The torch of a welding roller set is raised by a hand knob, whose pinion climbs a rack on a round column. This note is for the rack.

Measure down from the column's top. The rack lies in a groove 7.1 mm wide and 1 deep, which is open at the top and 481 mm long with its round lower end. The groove's floor has M3 threads at 3.5 and 474.4 mm. The pinion has ten teeth of module 1, 20°, shifted by +0.4, and is 6.5 mm wide; its axis runs 8.9 mm above the groove's floor. The slide that carries it passes over the rack with a slot 7.2 mm wide, which leaves 5 mm above that floor.

The slide must travel at least 400 mm and must not run off either end. It weighs about 35 N with arm and torch, an estimate still to be checked. Grinding dust gets between the teeth. We build 1,000 stands a year, with one rack each.

Dust wears teeth more than the load does: 35 N on a 6.5 mm pinion is only 5.4 N per millimetre of width. I therefore take C45, which is harder than mild steel, mill the teeth and zinc-plate the bar.

It is 7 mm wide, to drop into the groove with 0.1 to spare, and 4.5 high, which leaves 0.5 mm under the slide. With the pinion's axis at 8.9 mm, that height gives 0.25 mm between tips and roots. The teeth are thinned by 0.1 mm for backlash, so that the knob turns freely.

There are 148 teeth on a length of 477.8 mm. Both ends are left toothless and only 2.25 mm high, with a 3.4 mm hole for an M3 screw. The screw's head, 2.4 mm high, then reaches 4.65 mm and still passes under the slide. It also stands in the pinion's way and so serves as the end stop. Between the two heads the slide travels 456 mm.

The part in CadQuery (millimetres):

```python
"""Column rack, upright along z, with its back on x = 0 and its teeth toward -x.

z = 0, where the pinion stands as drawn, lies 107 mm below the column's top.
"""

from math import pi, radians, tan
import cadquery as cq

CLEAR = {2: 2.4, 3: 3.4, 4: 4.5, 5: 5.5, 6: 6.6, 8: 9, 12: 13.5}  # clearance holes, ISO 273
MODULE = 1
PRESSURE_ANGLE = 20
BACKLASH = 0.1
RACK_W = 7
RACK_H = 4.5
RACK_LAND = 8  # from the middle of the last tooth to the rack's end
RACK_M = 3
RACK_PITCH = pi * MODULE
RACK_ROOT = RACK_H - 2.25 * MODULE
COLUMN_TEETH = (32, 116)  # above and below the pinion


def rack_ends(teeth):
    """The ends of a rack along z, from the gap in which the pinion stands."""
    return teeth[0] * RACK_PITCH + RACK_LAND - RACK_PITCH / 2, -teeth[1] * RACK_PITCH - RACK_LAND + RACK_PITCH / 2


def rack_screws(teeth):
    high, low = rack_ends(teeth)
    return high - RACK_W / 2, low + RACK_W / 2


teeth = COLUMN_TEETH

high, low = rack_ends(teeth)
flank = tan(radians(PRESSURE_ANGLE))
tip, root = (RACK_PITCH / 2 - BACKLASH) / 2 - MODULE * flank, (RACK_PITCH / 2 - BACKLASH) / 2 + 1.25 * MODULE * flank
tooth = (-RACK_ROOT, -root), (-RACK_H, -tip), (-RACK_H, tip), (-RACK_ROOT, root)
edge = [(x, (k + 0.5) * RACK_PITCH + z) for k in range(-teeth[1], teeth[0]) for x, z in tooth]

result = (
    cq.Workplane("XZ")
    .polyline([(0, low), (-RACK_ROOT, low), *edge, (-RACK_ROOT, high), (0, high)])
    .close()
    .extrude(RACK_W / 2, both=True)
    .copyWorkplane(cq.Workplane("YZ"))
    .pushPoints([(0, z) for z in rack_screws(teeth)])
    .circle(CLEAR[RACK_M] / 2)
    .cutBlind(-RACK_H)
)
```
